In each side girder of a vehicle frame, two of these posts join a lower and an upper tube, both 40 mm wide, whose facing sides are 204.5 mm apart. Braces 30 mm wide slope down at 39° from the post's front and rear faces; their axes meet it 189.6 mm above the lower tube. An equipment tray lies flat against the outer faces of upper tube and post, and needs an M5 fixing 52.5 mm above the lower tube. When the vehicle stands on two diagonal wheels, the post takes up to 7 kN along its length. Everything is welded, then coated for outdoor use. With four in a vehicle, 160 are needed a year.

Strength doesn't set the size here. A 40 by 40 by 2 mm box tube has about 280 mm² left beside its one hole, so 7 kN gives 25 MPa. The 40 mm width comes from the tubes above and below: all three outer faces are flush, and the tray lies flat. It also gives the 30 mm braces a full face to be welded to.

S355 box tube is bought as stock and sawn square to 204.5 mm. The only other work is a 7 mm hole for an M5 rivet nut, in the middle of the outer face and 52.5 mm from the lower end. A 2 mm wall is too thin to tap for a fixing that is undone in service. The hole is drilled in a jig before welding, while the piece is still easy to hold.

The part in CadQuery (millimetres):

```python
"""Upright. It lies along x, about its middle: its lower end is at -x, and its outer face, with the hole, at +y. Names that end in _Z or _ZS are heights above the ground."""

import cadquery as cq

BELLY_Z = 860
DECK_Z = 1170
FLOOR_T = 1.5
DECK_T = 4
MAIN_TUBE = (40, 40, 2)
LOWER_TUBE = (40, 60, 2)
FLOOR_Z, UNDER_DECK_Z = BELLY_Z + FLOOR_T, DECK_Z - DECK_T

TRAY_FOOT_Z = 974
UPRIGHT_ZS = (FLOOR_Z + LOWER_TUBE[1], UNDER_DECK_Z - MAIN_TUBE[1])
UPRIGHT_LENGTH = UPRIGHT_ZS[1] - UPRIGHT_ZS[0]
RIVET_NUTS = {5: (7, 11), 8: (11, 17), 10: (13, 21)}  # by thread: hole and length

width, height, wall = MAIN_TUBE
bore = (
    cq.Workplane("XY")
    .box(UPRIGHT_LENGTH, width - 2 * wall, height - 2 * wall)
    .edges("|X")
    .fillet(wall)
)
rivet_nut_hole = (
    cq.Workplane("XZ", origin=(TRAY_FOOT_Z - sum(UPRIGHT_ZS) / 2, width / 2, 0))
    .circle(RIVET_NUTS[5][0] / 2)
    .extrude(wall)
)

result = (
    cq.Workplane("XY")
    .box(UPRIGHT_LENGTH, width, height)
    .edges("|X")
    .fillet(2 * wall)
    .cut(bore)
    .cut(rivet_nut_hole)
)
```
